Under each motor of an 830 g quadcopter sits a foot that takes the landings on grit and grass and shields the arm's tip in a crash; 1,200 are needed a year. The arm is 5 mm thick, its pad 22.6 mm wide with a blunt point 22.7 mm outboard of the motor's axis, and the motor covers its top face. Of the motor's four M3 screws, on a 16 mm circle at 45 degrees to the arm, the outer two may hold the foot as well, while the inner two have heads 5.5 mm across and 3 mm high under the arm that must stay free; elsewhere the craft hangs down to 5.7 mm below the arm's underside, and a hard landing can put the whole weight on one foot.

The foot must be the lowest thing on the craft, so it holds the arm's underside 7 mm up, 1.3 mm more than the lowest part beside it. I print it in PA12 powder: the shape has a pocket above and wells below, and powder needs no supports.

A wall about 2 mm thick wraps the arm's tip with 0.3 mm of play and takes side blows. It stops 0.4 mm below the arm's top, clear of the motor. Inboard, the body tapers between the two inner screw heads and leaves them free.

The outer two motor screws pass through a 2 mm floor, so they are M3 x 10 where the inner two are M3 x 8: all four then reach 3 mm into the motor's base, and an 8 mm screw here would reach only 1 mm. Their heads sit in wells that open from 6.6 to 8.2 mm, so dirt falls out, and stay 2 mm off the ground. The sole's edges slope inward, and from 11.5 mm outboard the underside rises, so the foot slides over a bump instead of catching.

The model, in CadQuery:

```python
"""Skid. The origin is on the motor's axis at the ground, under the sole; x runs outboard along the arm, whose underside is at z = ARM_Z."""

import math
import cadquery as cq

ARM_T = 5
ARM_Z = 7
M3_HOLE = 3.2
MOTOR_PCD = 16  # standard motor face, 4 x M3
ARM_WAIST = 6.5
ARM_PAD_HALF = [(-15.5, ARM_WAIST, 12), (-8.5, 11.3, 5), (-2.5, 11.3, 2), (0, 9.8, 2), (2.5, 11.3, 2), (8.5, 11.3, 4), (11.5, 8.9, 4), (15, 8, 4), (24, 0, 2.5)]
SKID_HALF = [(-6.4, 0, 3), (-1.9, 4.2, 4), (-1, 9, 2), (1, 13.6, 2), (8.5, 13.9, 5), (12, 11.4, 4), (16, 10.5, 5), (27.2, 0, 5)]
SKID_BEVEL, SKID_SOLE, SKID_TOP, SKID_FLOOR, SKID_WELL, SKID_HEEL = 4, 0.84, 11.6, 2, 6.6, 11.5
PRINT_PLAY = 0.3


def level(z):
    return cq.Workplane("XY", origin=(0, 0, z))


def profile(corners, z=0):
    """A closed outline through corners, each rounded to its radius."""
    spots = []
    for before, (x, y, r), after in zip(corners[-1:] + corners, corners, corners[1:] + corners[:1]):
        p = cq.Vector(x, y)
        a, b = (cq.Vector(*before[:2]) - p).normalized(), (cq.Vector(*after[:2]) - p).normalized()
        half = a.getAngle(b) / 2
        back = r / math.tan(half)
        spots.append((p + a * back, p + (a + b).normalized() * (r / math.sin(half) - r), p + b * back))
    first = spots[0][0]
    wire = level(z).moveTo(first.x, first.y)
    for i, (start, middle, end) in enumerate(spots):
        if i:
            wire = wire.lineTo(start.x, start.y)
        wire = wire.threePointArc((middle.x, middle.y), (end.x, end.y))
    return wire.close()


def flipped(corners, sx=-1, sy=1):
    return [(sx * x, sy * y, *rest) for x, y, *rest in corners]


def whole_along(half):
    """An outline that is symmetric about the x axis."""
    return half + flipped([c for c in half[::-1] if c[1]], 1, -1)


def turned(corners, angle):
    c, s = math.cos(math.radians(angle)), math.sin(math.radians(angle))
    return [(x * c - y * s, x * s + y * c, *rest) for x, y, *rest in corners]


def shrunk(corners, factor, about):
    return [(about[0] + (x - about[0]) * factor, about[1] + (y - about[1]) * factor, r * factor) for x, y, r in corners]


MOTOR_SCREWS = turned([(MOTOR_PCD / 2, 0), (0, -MOTOR_PCD / 2), (0, MOTOR_PCD / 2), (-MOTOR_PCD / 2, 0)], 45)  # the outer two first

outline = whole_along(SKID_HALF)
sole = cq.Solid.makeLoft([profile(shrunk(outline, SKID_SOLE, (6, 0))).val(), profile(outline, SKID_BEVEL).val()], True)
heel = cq.Workplane("XZ").polyline([(SKID_HEEL, 0), (30, 0), (30, 5)]).close().extrude(20, both=True)
arm_pad = profile(whole_along(ARM_PAD_HALF), ARM_Z).offset2D(PRINT_PLAY).extrude(ARM_T)
arm_slot = level(ARM_Z).center(-9, 0).rect(21, 40).extrude(ARM_T)
holes = level(0).pushPoints(MOTOR_SCREWS[:2]).circle(M3_HOLE / 2).extrude(SKID_TOP)
well = cq.Solid.makeCone(SKID_WELL / 2 + 0.8, SKID_WELL / 2, ARM_Z - SKID_FLOOR)
wells = level(0).pushPoints(MOTOR_SCREWS[:2]).eachpoint(lambda loc: well.moved(loc))

skid = (
    cq.Workplane(obj=sole)
    .union(profile(outline, SKID_BEVEL).extrude(SKID_TOP - SKID_BEVEL))
    .cut(heel)
    .cut(arm_pad.union(arm_slot))
    .cut(holes)
    .cut(wells)
)

result = skid
```
